- Purpose: carry the idle side of a robot wrist and let two 5 mm leads pass through the pivot.
- Datum: the outer seat on the forearm beam; heights run inward toward the wrist.
- Beam: 63 mm bore, 8 mm deep, within an 81 mm faced seat. Six M4 threads on a 71 mm circle, first at 30°.
- Bearing in the wrist: 40 mm bore, 52 mm outside, from 13 to 20 mm. The wrist's face is at 12 mm.
- The opposite reducer already fixes the pivot line. This side must settle onto it before tightening and must not push the bearing endways.
- Load: a static tilting moment of 25 N m over 80 mm between supports, or about 310 N radial.
- Motion: −100° to +120°, under a closed cover.
- Quantity: 400 a year.

If this piece fitted its bore tightly, it would fight the reducer over the pivot line. Its pilot is therefore 62.7 mm in the 63 mm bore. The 4.5 mm screw holes allow that 0.15 mm shift each way, and six M4 screws then lock it by friction.

The journal is 39.98 mm and reaches to 20 mm, the full width of the bearing. Its 44 mm shoulder stops at 12.5 mm, so the ring keeps 0.5 mm of end float. The 310 N load is small. I choose C45 steel because a ring with a sliding fit can creep and would wear aluminium.

A 30 mm bore leaves ample room for the leads to twist, and its ends are bevelled to spare their jackets. Pilot and journal are turned in one chucking to run true; the part is then drilled and blackened.

CAD program (CadQuery, mm):

```python
"""Trunnion."""

import cadquery as cq

CLEAR = {3: 3.4, 4: 4.5, 5: 5.5, 6: 6.6, 8: 9, 10: 11}

WRIST_BEARING_BORE, WRIST_BEARING_WIDTH = 40, 7
FLAT_OD = 79
FLAT_PCD = 71
FLAT_BODY = 63
BEAM_INNER = 45
BEAM_FLOOR = 53
WRIST_HALF = 41
BEARING_FLOAT, BEARING_PLAY, TRUNNION_PLAY = 0.5, 0.02, 0.3  # the reducer locates the wrist; the idle side finds its own place before it is screwed tight
TRUNNION_FLANGE, TRUNNION_BORE = 6, 30

EDGE = 0.5  # chamfer on turned pieces
TRUNNION_PILOT, TRUNNION_SHOULDER = BEAM_FLOOR - BEAM_INNER, 44
BEARING_AT = BEAM_FLOOR - WRIST_HALF + 1  # from the trunnion's seat


def trunnion_profile():
    journal, pilot = (WRIST_BEARING_BORE - BEARING_PLAY) / 2, (FLAT_BODY - TRUNNION_PLAY) / 2
    shoulder, end, c = BEARING_AT - BEARING_FLOAT, BEARING_AT + WRIST_BEARING_WIDTH, EDGE
    return [(TRUNNION_BORE / 2, 2 - TRUNNION_FLANGE), (TRUNNION_BORE / 2 + 2, -TRUNNION_FLANGE), (FLAT_OD / 2 - c, -TRUNNION_FLANGE), (FLAT_OD / 2, c - TRUNNION_FLANGE), (FLAT_OD / 2, 0), (pilot, 0),
            (pilot, TRUNNION_PILOT - c), (pilot - c, TRUNNION_PILOT), (TRUNNION_SHOULDER / 2, TRUNNION_PILOT), (TRUNNION_SHOULDER / 2, shoulder), (journal, shoulder),
            (journal, end - c), (journal - c, end), (TRUNNION_BORE / 2 + 1, end), (TRUNNION_BORE / 2, end - 1)]


trunnion_holes = (
    cq.Workplane("XY", origin=(0, 0, -TRUNNION_FLANGE))
    .polarArray(FLAT_PCD / 2, 30, 360, 6)
    .circle(CLEAR[4] / 2)
    .extrude(TRUNNION_FLANGE)
)

trunnion = (
    cq.Workplane("XZ")
    .polyline(trunnion_profile())
    .close()
    .revolve(360, (0, 0, 0), (0, 1, 0))
    .cut(trunnion_holes)
)

result = trunnion
```
